This part holds a pair of ball bearings in the lower block of a vertical ball screw. 20 a year. Datum: the screw's axis and the upper face of the bearings.

- The outer rings are 26 mm in diameter and stand 0.4 mm proud of the block. The inner rings, 15 mm outside, and the 12 mm screw turn freely.
- The block reaches 36 mm to each side and 20 mm to the front; a fixed plate stands 27 mm behind the axis.
- The block has four M4 threads at ±15 mm sideways and ±13 mm front to back.
- Two rubber buffers stand on this part. Their M4 studs pass into the block at ±28 mm sideways.
- The screw can pull upwards with 1,300 N.
- When the descending carriage meets the buffers, its screw heads are still 7 mm above the buffers' seat. The buffers need that travel, so nothing may stand above the seat.

The plate must press on the outer rings and on nothing else. Its underside is flat, so with the rings 0.4 mm proud it never touches the block, and the ring width need not be exact. A 21 mm bore laps 2.5 mm over the rings and clears the inner rings by 3 mm all round.

Four M4 screws at 0.6 N m give about 4 × 750 N = 3 kN, more than twice the 1,300 N pull. They are countersunk: 4 mm heads standing proud would take more than half of the 7 mm that the buffers need. In a 5 mm plate the countersinks leave 2.8 mm beneath them.

The plate is milled from 6061, 72 × 46 mm, and stops 1 mm short of the rear plate so that it cannot bind there. Two 4.5 mm holes pass the buffer studs.

The model, in CadQuery:

```python
"""Bearing retainer. The origin lies 27 mm behind the screw's axis, in the face of the rear plate, and level with the upper face of the bearings; the front is toward -Y."""

import cadquery as cq

CLEARANCE = {3: 3.4, 4: 4.5, 5: 5.5, 6: 6.6, 8: 9}
SCREW_Y = -27
BLOCK_W = 72
BLOCK_D = 47
RETAINER_T = 5
BUFFER_X = (-28, 28)
RETAINER_SCREWS = [(x, SCREW_Y + y) for x in (-15, 15) for y in (-13, 13)]

result = (
    cq.Workplane("XY", origin=(0, -BLOCK_D, 0))
    .box(BLOCK_W, BLOCK_D - 1, RETAINER_T, centered=(True, False, False))
    .faces(">Z")
    .workplane(origin=(0, 0, 0))
    .pushPoints([(0, SCREW_Y)])
    .hole(21)
    .pushPoints(RETAINER_SCREWS)
    .cskHole(CLEARANCE[4], 2.24 * 4, 90)
    .pushPoints([(x, SCREW_Y) for x in BUFFER_X])
    .hole(CLEARANCE[4])
)
```
